Between a battery drawer and a corner cover, an AGV's side needs a closing panel that lets cooling air through but no fingers. Measured from the middle of the side and from the floor, the drawer's front ends at 189.2 mm. The cover's recess ends at 377 mm at height 155, 387 at 172 and 319 at 252, where its roof is; a skirt lies below, up to 154.5. As far as 301 mm from the middle, an upper panel forms that roof. There are 2 mm of depth for the panel. Its back lies on the skirt's leg, which reaches up to 171 mm, and on the upper panel's leg, from 245 mm up. The frame's steel wall stands 3 mm behind it, closed but for the eye bolt's boss and a 40 mm hole round the stop's contacts; the battery bay opens at 190 mm. An M12 eye bolt at 256 mm, 229 high, clamps it to a boss, and an emergency stop button for a 22.3 mm hole sits at 298 mm, 202 high, with a collar 52 mm across. The hall is dry; 60 are needed a year.

The recess gives the outline. I leave 1.6 mm to the drawer, so that it can run out without rubbing, and 1.5 mm, measured level, to the cover's slanting edge, which is 1.1 mm square to it at the narrowest; the upper outer corner is rounded to 13 mm.

It is flat, with no folds, so the laser cuts everything in one go: 2 mm 5052-H32, then paint. At 60 a year a punching tool would make no sense.

The air passes through four rows of chevron slots. Each is 3.5 mm wide along the row, about 3 mm across its legs, so no finger enters. At a pitch of 11 mm, 7.5 mm of metal stands between neighbours along the row, 6.4 mm across the legs, which keeps the panel stiff; from row to row it is 3 mm.

Behind the panel the air is held up, though. The 33 slots have about 1600 mm² clear of the legs behind them, but a closed wall leaves only the 3 mm gap, into the battery bay and round the stop's contacts: 3 x 74 + 3.14 x 40 x 3 = 600 mm². Before the panel is made, the wall needs more, so I ask its designer for two openings of 30 x 30 mm, 178 to 208 mm high, at 207 to 237 mm and at 325 to 355 mm from the middle; some 400 mm² of the slots then lie straight in front of an opening, and for the other 1200 mm² the gap has 600 + 2 x 4 x 30 x 3 = 1320 mm². The model below holds only the panel, whose slots suit these openings; the openings belong to the wall, which doesn't have them yet.

The slots stop short of the fittings, all but three. A plain area of 44 mm round the stop button supports its collar when someone hits it, though the collar reaches 4 mm further all round, and three slot tips of the lowest row run up to 3 mm under its rim. A plain area of 30 mm lies under the eye bolt's shoulder. The bolt's hole is 13.5 mm, which lets the panel be shifted until its gaps are even.

The model, in build123d:

```python
"""Lower side panel, seen from outside: x from the middle of the side, negative toward the cover; y up from the floor; z outward from the panel's back."""

import math
from build123d import *

SEAM_Y = 301
SEAM = 1.6
PANEL_LOW = 155
WAIST = 172
PANEL_HIGH = 253
PANEL_IN = 46
LEG_IN = 48
UNDERSIDE = (4, 273)
REVEAL_TOP, REVEAL_RAKE, REVEAL_FLARE, SKIRT_RAKE = 20, 0.85, 1.26, 0.6
CHEVRON, CHEVRON_PITCH, CHEVRON_ROWS = (20, 6, 3.5), 11, (169, 192, 215, 238)  # height, sweep, slot
STOP_Y = -298
STOP_Z = 202
STOP_HOLE = 22.3
EYE_Y = 256
EYE_Z = 229
BULKHEAD_Y = 200
BULKHEAD_T = 10
BAY_HALF = BULKHEAD_Y - BULKHEAD_T
CUT = Mode.SUBTRACT


def figure(points):
    """A sketch through (u, v) or (u, v, corner radius)."""
    with BuildSketch() as sketch:
        turn = sum(a[0] * b[1] - a[1] * b[0] for a, b in zip(points, [*points[1:], points[0]]))
        Polygon(*[p[:2] for p in points[::1 if turn > 0 else -1]], align=None)
        for u, v, *radius in points:
            if radius and radius[0] > 0:
                fillet(sketch.vertices().sort_by_distance((u, v, 0))[0], radius[0])
    return sketch.sketch


def oblong(u0, u1, v0, v1, r=0):
    return [(u0, v0, r), (u1, v0, r), (u1, v1, r), (u0, v1, r)]


def centred(w, h, r=0, u=0, v=0):
    return oblong(u - w / 2, u + w / 2, v - h / 2, v + h / 2, r)


def mirrored(points):
    """A symmetric outline from its right half."""
    return [*points, *[(-p[0], *p[1:]) for p in reversed(points)]]


def reveal_edge(inset, z):
    """How far past the upper panel's seam the recess of a lower panel reaches."""
    return REVEAL_TOP + REVEAL_RAKE * (PANEL_HIGH - max(z, WAIST)) - SKIRT_RAKE * max(WAIST - z, 0) + REVEAL_FLARE * (PANEL_IN - inset)


def reveal_roof(inset):
    return PANEL_HIGH + (PANEL_IN - inset) * (UNDERSIDE[1] - PANEL_HIGH) / (PANEL_IN - UNDERSIDE[0])


PANEL_TOP = reveal_roof(LEG_IN) - 0.6
SIDE_ROUNDS = [(STOP_Y, STOP_Z, STOP_HOLE, 44), (-EYE_Y, EYE_Z, 13.5, 30), (EYE_Y, EYE_Z, 13.5, 30)]
seam = SEAM_Y
rounds = SIDE_ROUNDS[:2]
windows = []
side = -1

edge = lambda z: seam + reveal_edge(LEG_IN, z) - 1.5
high, (tall, sweep, slot), inner = PANEL_TOP, CHEVRON, BAY_HALF + SEAM / 2
half, vents = [(edge(PANEL_LOW), PANEL_LOW, 2), (edge(WAIST), WAIST, 0), (edge(high), high, 13)], []
outline = [(side * x, z, r) for x, z, r in [*half, (inner, high, 2), (inner, PANEL_LOW, 2)]] if side else mirrored(half)
for z in CHEVRON_ROWS:
    reach = int((min(edge(z - tall / 2), edge(z + tall / 2)) - 9) / CHEVRON_PITCH)
    for x in range(-reach * CHEVRON_PITCH, reach * CHEVRON_PITCH + 1, CHEVRON_PITCH):
        gap = lambda u, v: (max(abs(x - u) - (sweep + slot) / 2, 0), max(abs(z - v) - tall / 2, 0))
        if all(math.hypot(*gap(u, v)) > land / 2 for u, v, _, land in rounds) and all(gap(u, v)[0] > w / 2 or gap(u, v)[1] > h / 2 for u, v, _, _, w, h in windows):
            vents.append((x - (sweep + slot) / 2, z))
with BuildPart() as panel:
    with BuildSketch():
        add(figure(outline))
        with Locations(*[(x, z) for x, z in vents if not side or side * (x + (sweep + slot) / 2) > inner + 9]):
            Polygon((0, -tall / 2), (slot, -tall / 2), (slot + sweep, 0), (slot, tall / 2), (0, tall / 2), (sweep, 0), align=None, mode=CUT)
        for x, z, d, _ in rounds:
            with Locations((x, z)):
                Circle(d / 2, mode=CUT)
        for x, z, w, h, _, _ in windows:
            add(figure(centred(w, h, min(w / 4, 6), x, z)), mode=CUT)
    extrude(amount=LEG_IN - PANEL_IN)

result = panel.part
```
